A one-hand spring clamp holds a funnel on its filter base. You have the lower half, which presses up under the base's flange and carries the finger grip.

From the funnel's axis and the flange's underside:

- **Flange:** 61 mm across, 11.5 mm thick. Below it the base is 51 mm across and narrows downward.
- **Hinge:** a 5 mm pin, 41 mm behind the axis and 11.5 mm up. The upper jaw's ears are 55 mm apart inside. A 47 mm spring arbor sits on the pin between your ears.
- **Spring:** 20 mm across its coils. It turns the jaw with 3.74 N·m when closed and 5.0 N·m after 15° of opening.
- **Bench:** 110 mm down.

The jaw must press with 91 N on the flange's centre line, without tilting the funnel. Opening may take 55 N at most, though a hard squeeze can reach 80 N. Keep it light, since it hangs behind the unit. Steam, and dry heat to 180 °C. 2,400 yearly.

The jaw is pressed from 3 mm 6061 sheet, at about a third of steel's weight. It is laser blanked and formed soft, then aged to T6 and anodised. The shape opens along one pull, so the press tools stay simple.

**Fork.** A 54 mm slot passes the 51 mm base. The cheeks flare by 16° and clear the flange's edge by 1.5 mm. A 0.5 mm bead across both arms presses on the centre line: 3.74/0.041 = 91 N, without tilt.

**Hinge.** The ears are 54 mm wide outside and 48 mm inside, which leaves 0.5 mm a side to the upper jaw and to the arbor.

**Grip.** 55 N at 5.0 N·m needs at least 91 mm of lever. The grip slopes down at 57° and lets the fingers press 118 mm from the pin, with about 43 N. It is a channel 17 mm wide and 14 mm deep, for stiffness. Round the bend its walls are only 8 mm deep, because deeper edges would stretch more in pressing.

Repeated 180 °C heat on the aged alloy is to be tested.

The part in build123d (millimetres):

```python
"""Lower jaw, drawn upside down: z runs down from its inner face, 0.5 mm below the flange's underside, and x from the funnel's axis toward the fork's tips."""

from math import cos, radians, sin, tan
from build123d import *

FLANGE_D = 61
BASE_T = 11.5
FLANGE_TOP = 11.5
JAW_T, JAW_R, KINK_R, CORNER_R, SWEEP_R = 3, 3, 12, 2, 40
FORK_W, FORK_SHIFT, CHEEK = 54, -4, 35
BEAD_H, BEAD_SLOPE, BEAD_R = 0.5, 8, 20  # a bead across both arms presses on the flange's centre line
FORK_LEAD = 8
PIN_X, PIN_Z, EAR_R = -41, -(FLANGE_TOP + BASE_T) / 2 - BEAD_H, 7.5
PIN_D = 5
PIN_HOLE = 5.2
LOWER_W, LOWER_FLARE, LOWER_TIP, LOWER_REAR, LOWER_CHEEK = 54, 16, 17, -68, -9
THUMB_X = -68
THUMB_SLOPE = 38
GRIP_X, GRIP_SLOPE, GRIP_R, GRIP_NECK, GRIP_NECK_R = -71, 57, 25, -96, 50
GRIP_L, GRIP_W, GRIP_DEPTH, GRIP_END_R = 118, 17, 14, 11
GRIP_ROOT_X, GRIP_ROOT_DEPTH, GRIP_RAMP = -53, 8, (30, 65)  # the walls stay low round the bend, where they stretch
FORM_FRONT, FORM_DEPTH, THUMB_RUN = 30, 110, 120  # how far the pressed channels run on before they are trimmed


def outline(corners, mirrored=False):
    """A sketch from (x, y) or rounded (x, y, radius) corners; mirrored: they are its half on one side of x."""
    corners = corners + [(x, -y, *radius) for x, y, *radius in corners[::-1]] * mirrored
    with BuildSketch() as shape:
        add(Face(Wire.make_polygon([corner[:2] for corner in corners])))
        for x, y, radius in [corner for corner in corners if len(corner) == 3]:
            fillet(shape.vertices().sort_by_distance((x, y, 0))[0], radius)
    return shape.sketch


def on_thumb(along, depth=0):
    """A point of the upper jaw's thumb plate in side view; here it only sets how far back the plan runs."""
    return tuple(Vector(THUMB_X, JAW_T) + Vector(-along, -depth).rotate(Axis.Z, THUMB_SLOPE))[:2]


def on_grip(along, depth=0):
    """A point of the grip's side view, from its bend and its outer face."""
    return tuple(Vector(GRIP_X, JAW_T) + Vector(-along, -depth).rotate(Axis.Z, -GRIP_SLOPE))[:2]


def fork(width, flare):
    """Half plan of a fork: cheeks that flare past the flange from the parallel ears."""
    lean = radians(flare)
    kink = (width / 2 * cos(lean) - CHEEK) / sin(lean)
    return [(FORM_FRONT, width / 2 + (FORM_FRONT - kink) * tan(lean)), (kink, width / 2, KINK_R)]


BEAD_DIP = BEAD_H + BEAD_R * (1 / cos(radians(BEAD_SLOPE)) - 1)
BEAD_L = BEAD_DIP / tan(radians(BEAD_SLOPE))
BEAD = [(0, JAW_T - BEAD_DIP, BEAD_R), (-BEAD_L, JAW_T, BEAD_R)]
THUMB_OUT, GRIP_OUT = on_thumb(THUMB_RUN), on_grip(GRIP_L, 2 * GRIP_DEPTH)
LOWER_FORM = (
    [(FORM_FRONT, JAW_T), (BEAD_L, JAW_T, BEAD_R), *BEAD, (GRIP_X, JAW_T, GRIP_R), (*on_grip(GRIP_L), GRIP_END_R), GRIP_OUT],
    [*fork(LOWER_W, LOWER_FLARE), (LOWER_REAR, LOWER_W / 2, GRIP_R), (GRIP_NECK, GRIP_W / 2, GRIP_NECK_R), (GRIP_OUT[0], GRIP_W / 2)],
)
EAR = [(PIN_X + EAR_R, PIN_Z - EAR_R, 6), (PIN_X - PIN_D, PIN_Z - EAR_R, EAR_R)]


def jaw_form(back, half_plan, inset):
    """A jaw's pressed channel as a solid: its outside at inset 0, its inside at JAW_T."""
    side = outline([*back, (back[-1][0], -FORM_DEPTH), (FORM_FRONT, -FORM_DEPTH)])
    with BuildPart() as form:
        for plane, view, mode in ((Plane.XZ, side, Mode.ADD), (Plane.XY, outline(half_plan, True), Mode.INTERSECT)):
            with BuildSketch(plane):
                add(view)
                if inset:
                    offset(amount=-inset, kind=Kind.INTERSECTION)
            extrude(amount=2 * FORM_DEPTH, both=True, mode=mode)
        shoulders = [e for e in form.edges() if e.bounding_box().size.X > 0.1 and e.center().Z > inset + 1 - FORM_DEPTH]
        fillet(shoulders, JAW_R + JAW_T - inset)
    return form.part


def jaw(form, side, tip):
    """A forked jaw: the channel, trimmed to its side view and slotted for the funnel."""
    with BuildPart() as piece:
        add(jaw_form(*form, 0))
        add(jaw_form(*form, JAW_T), mode=Mode.SUBTRACT)
        with BuildSketch(Plane.XZ):
            add(outline(side))
            with Locations((PIN_X, PIN_Z)):
                Circle(PIN_HOLE / 2, mode=Mode.SUBTRACT)
        extrude(amount=FORM_DEPTH, both=True, mode=Mode.INTERSECT)
        with BuildSketch() as plan:
            add(outline([(tip, FLANGE_D), (THUMB_OUT[0], FLANGE_D)], True))
            with Locations((FORK_SHIFT + FORK_W / 2, 0)):
                SlotCenterToCenter(FORK_W, FORK_W, mode=Mode.SUBTRACT)
            add(outline([(BEAD_L / 2, FORK_W / 2), (FORM_FRONT, FORK_W / 2 + FORM_FRONT * tan(radians(FORK_LEAD)))], True), mode=Mode.SUBTRACT)
            fillet(plan.vertices().group_by(Axis.X)[-1], CORNER_R)
        extrude(amount=2 * FORM_DEPTH, both=True, mode=Mode.INTERSECT)
    return piece.part


clear = 2 * JAW_T
cheek = [(LOWER_TIP, LOWER_CHEEK, CORNER_R), (PIN_X + EAR_R, LOWER_CHEEK, CORNER_R), *EAR, (GRIP_ROOT_X, JAW_T - GRIP_ROOT_DEPTH, clear)]
bend = on_grip(-GRIP_ROOT_DEPTH * tan(radians(GRIP_SLOPE / 2)), GRIP_ROOT_DEPTH)
root = [(*bend, GRIP_R + GRIP_ROOT_DEPTH), *[(*on_grip(*place), SWEEP_R) for place in zip(GRIP_RAMP, (GRIP_ROOT_DEPTH, GRIP_DEPTH))]]
end = [(*on_grip(GRIP_L - clear, GRIP_DEPTH), GRIP_W / 2), on_grip(GRIP_L + clear, JAW_T), on_grip(GRIP_L + clear, -clear)]

result = jaw(LOWER_FORM, [(LOWER_TIP, clear), *cheek, *root, *end], LOWER_TIP)
```
